This is the face half of a toy robot's head; it carries the face parts and a circuit board, and may land first when the 0.4 kg robot falls 0.7 m, about 2.7 J (100,000 a year). From the floor, the centreline and the seam plane with the rear half: the rear half's screw wells end 9 mm ahead at 22 mm out and 201.5 mm up, and 10 mm ahead at 17 and 165 mm, on both sides, for 2.2 mm thread-forming screws; the body's neck hole is 18.2 mm wide in a 2 mm wall whose top is 153.8 mm up. The visor fills an opening 57.4 mm wide that spans 166.3 to 197.7 mm, and has a flange 1.4 mm wider all round behind the wall, the board's face lies 14 mm ahead with screws 12 mm out at 203.5 mm, 4.2 mm square ear stems lie in the seam at 184.4 mm, and trims bring 2 mm pegs 10.5 mm out at 210.5 mm and a 4.3 mm light pipe at 202.4 mm.

A face with this many parts behind it wants one opening direction, so I mould it in ABS and draw everything straight forward: visor opening, peg holes and screw bosses. The wall is 1.8 mm, and 2.5 mm under the raised brow. The visor goes in from behind.

The closing bosses are 4.4 mm wide and start only where the rear wells end, 9 and 10 mm ahead of the seam. They are cored for the screws, so the face sinks less over them. But at their roots they are still 1.6 mm thick round the core, and on the 1.8 mm wall at the lower two about 1.1 mm (60%) is the limit for a clean face. A faint sink may show there, and the first mouldings must be looked at for it. Two more bosses carry the board. A lip 0.9 mm wide, with 0.1 mm of play, lines up the halves at crest and cheeks.

Half of the neck is part of the shell: a stem of 9 mm radius with a flange of 12 mm radius under the body's wall, so the head needs no fastener of its own there. Half-notches at the sides shut round the ear stems. A brow raised by 0.7 mm makes the seat for the trims. The fall onto the face is still to be tested.

CAD program (build123d, mm):

```python
"""Head front shell."""

import math
from bisect import bisect
from functools import cache
from itertools import accumulate
from build123d import *

FRONT, REAR = -1, 1  # the way a body or head shell faces along y
LEFT, RIGHT = 1, -1  # the robot's own sides along x
WALL = 2.0  # body shells
HEAD_WALL = 1.8
DRAFT = 1.0
CORE_DRAFT = 0.75  # bosses, ribs and wells
SEAT_DRAFT = 0.6  # bores and faces that fit
SEAM_DRAFT = 2.5  # sculpted skins where they meet at a seam
END_DRAFT = 1.5  # their flat ends
GLUE_GAP = 0.05
PEG_HOLE_D = 2.15
LIP_W, LIP_H, LIP_PLAY = 0.9, 1.4, 0.1
PILOT_D = 1.7
BOSS_D = 4.4
BOSS_L = 11  # a front shell's bosses are short and cored to its wall; the rear shell's wells reach across the seam to them


def two_sided(*rows):
    return tuple((-u, *rest) for u, *rest in rows[:0:-1]) + rows


NECK_Z = 153.8
RELIEF = 0.7
HEAD = two_sided((0, 152, 218.2, 33, 2.3), (14, 153.7, 216.4, 31.5, 2.3), (24.5, 158, 211.2, 26.8, 2.25), (31, 164.5, 204.8, 20.5, 2.1), (36, 174.3, 194.7, 10.5, 2))
CHIN_RING_R, CHIN_Z = 23.3, (154, 162)
CHIN = ((0, 155.6), (5, 156.8, 0), (12, 160.3), (12, 168))
STEM_R = 9
STEM_FLANGE_R = 12
BROW = ((12.3, 198), (20, 196.1, 0), (27.9, 192.9), (40, 186.5), (40, 225))
CROWN_PEG = (10.5, 210.5)
VISOR = ((0, 166.3), (3, 166.9, 0), (9, 169.9, 0), (17, 172, 0), (23, 174.6, 0), (27, 178.7, 0), (28.7, 185, 0), (27.5, 192.6), (20, 195.8, 0), (12.2, 197.7))
WINDOW_HOLE_D = 4.4
WINDOW_Z = 202.4
EAR_Z = 184.4
EAR_X = 37.6
EAR_RING = ((30, 16), (37.2, 12.6))
EAR_NOTCHES = (-48, -26, -4, 18, 40)
EAR_STEM_W = 4.2
HEAD_SCREWS = {(22, 201.5): 9, (17, 165): 10}
HEAD_BOARD_Y, HEAD_HOLES = 14, (12, 203.5)
X, Y, Z = Vector(1, 0, 0), Vector(0, 1, 0), Vector(0, 0, 1)


def tan(degrees):
    return math.tan(math.radians(degrees))


def polar(r, degrees):
    return r * math.cos(math.radians(degrees)), r * math.sin(math.radians(degrees))


def facing(side):
    """The axes of a body or head shell: across, up, and out of its mould."""
    return X, Z, Y * side


def spot(axes, u, v, h):
    return axes[0] * u + axes[1] * v + axes[2] * h


def both(*points):
    return [(s * u, v) for u, v in points for s in (LEFT, RIGHT)]


def flipped(outline, s=-1):
    return tuple((s * u, *rest) for u, *rest in outline)


def whole(half):
    """A symmetric outline from its half."""
    return tuple(half) + flipped([p for p in half if p[0]])[::-1]


@cache
def slopes(rows):
    rates = [[(q - p) / (b[0] - a[0]) for p, q in zip(a, b)] for a, b in zip(rows, rows[1:])]
    return [rates[0], *([2 * p * q / (p + q) if p * q > 0 else 0 for p, q in zip(a, b)] for a, b in zip(rates, rates[1:])), rates[-1]]


def between(rows, u):
    """The row at u, on curves through the given rows that never overshoot them."""
    u = min(max(u, rows[0][0]), rows[-1][0])
    k = min(bisect([row[0] for row in rows], u), len(rows) - 1) - 1
    step = rows[k + 1][0] - rows[k][0]
    t = (u - rows[k][0]) / step
    return [(1 - t) ** 2 * ((1 + 2 * t) * a + t * step * p) + t * t * ((3 - 2 * t) * b + (t - 1) * step * q)
            for a, b, p, q in zip(rows[k], rows[k + 1], slopes(rows)[k], slopes(rows)[k + 1])][1:]


def section(rows, u, grow):
    """Middle, half width, depth, fullness and lean of a skin that is grown (or shrunk) all round."""
    near = [(between(rows, u + along), across) for along, across in (polar(grow, a) for a in range(0, 181, 10))]
    pick = max if grow > 0 else min
    low, high, depth = (pick(s * row[k] + across for row, across in near) for k, s in enumerate((-1, 1, 1)))
    half = (high + low) / 2
    return (high - low) / 2, half, depth, between(rows, u)[3], min(tan(SEAM_DRAFT) * depth, half / 2)


def spaced(places, steps, count):
    """count places that lie at even steps along a curve."""
    run = [0, *accumulate(steps)]
    picks = [(min(bisect(run, s := run[-1] * k / (count - 1)), len(steps)) - 1, s) for k in range(count)]
    return [places[i] + (places[i + 1] - places[i]) * (s - run[i]) / steps[i] for i, s in picks]


@cache
def arch(n, aspect):
    """Points at even steps over a half superellipse."""
    point = lambda t: (math.copysign(abs(math.cos(t)) ** (2 / n), math.cos(t)), round(abs(math.sin(t)), 12) ** (2 / n))
    turns = [math.pi * (1 - math.cos(k * math.pi / 200)) / 2 for k in range(201)]
    fine = [(v, h * aspect) for v, h in map(point, turns)]
    return [point(t) for t in spaced(turns, [math.dist(a, b) for a, b in zip(fine, fine[1:])], 15)]


def skin(rows, axes, grow=0.0):
    """A half body lofted through its rows; it reaches 1 mm past the seam, and its ends have draft."""
    first, last = rows[0][0] - grow, rows[-1][0] + grow
    fine = [first + (last - first) * k / 60 for k in range(61)]
    sizes = [section(rows, u, grow)[1:3] for u in fine]
    steps = [math.hypot(fine[1] - first, max(abs(p - q) for p, q in zip(a, b))) for a, b in zip(sizes, sizes[1:])]
    wires = []
    for u in spaced(fine, steps, min(max(round(sum(steps) / 5), 7), 17)):
        middle, half, depth, n, lean = section(rows, u, grow)
        shear = tan(END_DRAFT) * (1 - 2 * (u - first) / (last - first))
        at = lambda v, h: spot(axes, u + shear * h, middle + v, h)
        points = [at((half - lean * h) * v, (depth + 1) * h - 1) for v, h in arch(n, (depth + 1) / half)]
        step = sum((a - b).length for a, b in zip(points, points[1:])) / 14
        ends = [(at(-lean, way * (depth + 1)) - at(0, 0)).normalized() * step for way in (1, -1)]
        wires.append(Wire([Edge.make_spline(points, ends, parameters=list(range(15)), scale=False), Edge.make_line(points[-1], points[0])]))
    return Solid.make_loft(wires)


def inset(outline, by):
    """The outline moved inward."""
    ring = [Vector(*p[:2]) for p in outline]
    turn = math.copysign(1, sum(a.cross(b).Z for a, b in zip(ring, ring[1:] + ring[:1])))
    normals = [Z.cross(b - a).normalized() * turn for a, b in zip(ring, ring[1:] + ring[:1])]
    moved = [p + (a + b) * (by / max(1 + a.dot(b), 0.4)) for p, a, b in zip(ring, normals[-1:] + normals, normals)]
    return tuple((p.X, p.Y, *old[2:]) for p, old in zip(moved, outline))


def loop(outline, axes, level):
    """The outline as a wire, at one height or lying on a skin."""
    corners = [k for k, p in enumerate(outline) if len(p) == 2]
    edges = []
    for a, b in zip(corners, corners[1:] + [corners[0] + len(outline)]):
        run = [outline[k % len(outline)][:2] for k in range(a, b + 1)]
        if callable(level) and len(run) == 2:
            run = [[p + (q - p) * k / 4 for p, q in zip(*run)] for k in range(5)]
        points = [spot(axes, u, v, level(u, v) if callable(level) else level) for u, v in run]
        knots = [0, *accumulate(math.dist(p, q) for p, q in zip(run, run[1:]))]
        edges.append(Edge.make_line(*points) if len(run) == 2 else Edge.make_spline(points, parameters=[k / knots[-1] for k in knots]))
    return Wire(edges)


def prism(outline, axes, low=-1.0, high=45.0, draft=DRAFT, true_at=None):
    """The outline drawn out of the mould; it narrows by the draft, and is true to size at true_at."""
    true_at = low if true_at is None else true_at
    if not draft:
        return Solid.extrude(Face(loop(outline, axes, low)), axes[2] * (high - low))
    return Solid.make_loft([loop(inset(outline, (h - true_at) * tan(draft)), axes, h) for h in (low, high)], ruled=True)


def oblong(u0, u1, v0, v1):
    return (u0, v0), (u1, v0), (u1, v1), (u0, v1)


def post(axes, at, d, start, end, draft=CORE_DRAFT):
    """A boss, peg or hole of diameter d at start, that widens by the draft toward end."""
    plane = Plane(spot(axes, *at, start), z_dir=axes[2] * math.copysign(1, end - start), x_dir=axes[0])
    length = abs(end - start)
    return Solid.make_cone(d / 2, d / 2 + length * tan(draft), length, plane) if draft else Solid.make_cylinder(d / 2, length, plane)


def turned(profile, plane=Plane.XY):
    """A profile of radii and heights, revolved about the plane's z."""
    axes = plane.x_dir, plane.z_dir, plane.y_dir
    return Solid.revolve(Face(loop(profile, axes, 0)), 360, Axis((0, 0, 0), plane.z_dir)).translate(plane.origin)


def puck(side, r, low, high):
    """Half of an upright round, whose flat ends have draft from the seam."""
    return Solid.make_cylinder(r, high - low + 2, Plane((0, 0, low - 1), x_dir=Y * -side, z_dir=Z)) & prism(oblong(-r - 2, r + 2, low, high), facing(side), -0.9, r + 1, true_at=0)


def beyond(axes, level=0.0):
    """All that lies behind a level: by default, the other half's side of the seam."""
    return prism(oblong(-120, 120, -120, 240), axes, level - 60, level, 0)


def along_x(side=LEFT, at=(0, 0, 0)):
    return Plane(at, x_dir=Y * side, z_dir=X * side)


def lip(edge, axes, wall, groove):
    """The locating lip along a stretch of the seam, or the rebate that takes it; edge lists points of the skin, with the room on their left."""
    points = [Vector(*p) for p in edge]
    normals = [Z.cross(b - a).normalized() for a, b in zip(points[:1] + points, points[1:] + points[-1:])]
    outer, inner = (wall - LIP_W - 0.1 - LIP_PLAY, wall + 0.6) if groove else (wall - LIP_W - 0.1, wall - 0.1)
    band = []
    for by, way in ((outer, 1), (inner, -1)):
        run = [tuple(p + n * by)[:2] for p, n in zip(points, normals)]
        if not groove:
            run[0], run[-1] = ([a + (b - a) * 0.4 / math.dist(p, q) for a, b in zip(p, q)] for p, q in (run[:2], run[:-3:-1]))
        band += [run[0], *((*p, 0) for p in run[1:-1]), run[-1]][::way]
    return prism(band, axes, *((-0.5, LIP_H + 0.2) if groove else (-LIP_H, 0)), 0)


def closing(screws):
    """The screws that shut two shells, on both sides: each one's place, and how far before the seam its boss and well meet."""
    return [(at, joint) for place, joint in screws.items() for at in both(place)]


def closing_bosses(screws):
    return [post(facing(FRONT), at, BOSS_D, joint, 45) for at, joint in closing(screws)]


def closing_pilots(screws):
    return [pilot(facing(FRONT), at, joint, BOSS_L) for at, joint in closing(screws)]


def pilot(axes, at, start, depth):
    """A cored hole for a thread-forming screw, with a lead-in."""
    way = math.copysign(1, depth)
    plane = Plane(spot(axes, *at, start), z_dir=axes[2] * way, x_dir=axes[0])
    r = PILOT_D / 2 + 0.05
    return turned(((0, -0.6), (r + 0.25, -0.6), (r + 0.25, 0), (r, 0.3), (r - abs(depth) * tan(SEAT_DRAFT), abs(depth)), (0, abs(depth))), plane)


@cache
def helmet(side, grow=0.0):
    return skin(HEAD, facing(side), grow)


def ear_plane(side):
    return along_x(side, (0, 0, EAR_Z))


def stem(grow=0.0):
    """The flanged peg that the body's neck shuts in."""
    flange, top = NECK_Z - WALL - 0.25, CHIN_Z[1] - 2
    if grow:
        return turned(((0, top), (STEM_R + grow, top), (STEM_R + grow, NECK_Z - 7), (0, NECK_Z - 7)))
    return turned(((0, top), (STEM_R, top), (STEM_R, flange), (STEM_FLANGE_R, flange - 0.1), (STEM_FLANGE_R, flange - 1.4), (0, flange - 1.8)))


@cache
def skull(side, grow=0.0):
    """One half of the head as a solid: its outside, or with a negative grow its room."""
    axes = facing(side)
    with BuildPart() as part:
        add(helmet(side, grow))
        if grow == 0:
            add(helmet(side, RELIEF) & prism(whole(BROW), axes, -0.7, true_at=27))
        add(beyond((X, Y, Z), CHIN_Z[0] + 2 - grow), mode=Mode.SUBTRACT)
        add([puck(side, CHIN_RING_R + grow, CHIN_Z[0] - grow, CHIN_Z[1]), stem(grow)])
        if grow == 0 and side == FRONT:
            add(turned(((0, 155), (24, 155), (25.6, 164), (0, 164))) & prism(whole(CHIN), axes, 10))
        (root, root_r), (rim, rim_r) = EAR_RING
        add([turned(((0, root - 3), (root_r + grow, root - 3), (root_r + grow, root), (rim_r + grow, rim + grow), (0, EAR_X + grow)), ear_plane(s)) for s in (LEFT, RIGHT)])
        add(beyond(axes, 0 if grow == 0 else -0.4), mode=Mode.SUBTRACT)
    return part.part


def head_lips(side):
    crest = [(x, between(HEAD, x)[1]) for x in range(18, -19, -6)]
    cheek = [(x, between(HEAD, x)[0]) for x in (25.5, 27.5, 29.5, 31)]
    return [lip(edge, facing(side), HEAD_WALL, side == REAR) for edge in (crest, cheek, flipped(cheek)[::-1])]


def ear_stem(plane, low, high, grow=0.0):
    corner = (EAR_STEM_W / 2 + grow) * math.sqrt(2)
    return prism([polar(corner, a) for a in range(0, 360, 90)], (plane.x_dir, plane.y_dir, plane.z_dir), low, high, 0).translate(plane.origin)


def ear_holes():
    return [ear_stem(ear_plane(s), EAR_X - 4, EAR_X + 1, 0.1) for s in (LEFT, RIGHT)]


def ear_notches(side):
    """Fine grooves across the rings round the ears."""
    (root, root_r), (rim, rim_r) = EAR_RING
    foot, head, cuts = root + 3.9, rim - 0.25, []
    for s in (LEFT, RIGHT):
        floor = turned(((0, root), (root_r - 0.35, root), (rim_r - 0.35, rim), (0, rim)), ear_plane(s)) + helmet(side, RELIEF + GLUE_GAP)
        for angle in EAR_NOTCHES:
            low, high = (EAR_Z + polar(root_r + (rim_r - root_r) * (x - root) / (rim - root), angle)[1] for x in (foot, head))
            groove = (foot, low - 0.3), (head, high - 0.3), (head, high + 0.3), (foot, low + 0.3)
            cuts.append(prism(flipped(groove, s), facing(side), 6, 17, -DRAFT, 10) - floor)
    return cuts


axes = facing(FRONT)
with BuildPart() as room:
    add(skull(FRONT, -HEAD_WALL))
    add(closing_bosses(HEAD_SCREWS), mode=Mode.SUBTRACT)
    add([post(axes, at, BOSS_D, HEAD_BOARD_Y, 45) for at in both(HEAD_HOLES)], mode=Mode.SUBTRACT)
with BuildPart() as part:
    add(skull(FRONT))
    add(room.part, mode=Mode.SUBTRACT)
    add(head_lips(FRONT))
    add(prism(whole(VISOR), axes, 12, 45, true_at=27), mode=Mode.SUBTRACT)
    add(ear_holes() + ear_notches(FRONT), mode=Mode.SUBTRACT)
    add([post(axes, at, PEG_HOLE_D, 5, 45, 0) for at in both(CROWN_PEG)] + [post(axes, (0, WINDOW_Z), WINDOW_HOLE_D, 15, 45, 0)], mode=Mode.SUBTRACT)
    add(closing_pilots(HEAD_SCREWS) + [pilot(axes, at, HEAD_BOARD_Y, 10) for at in both(HEAD_HOLES)], mode=Mode.SUBTRACT)

result = part.part
```
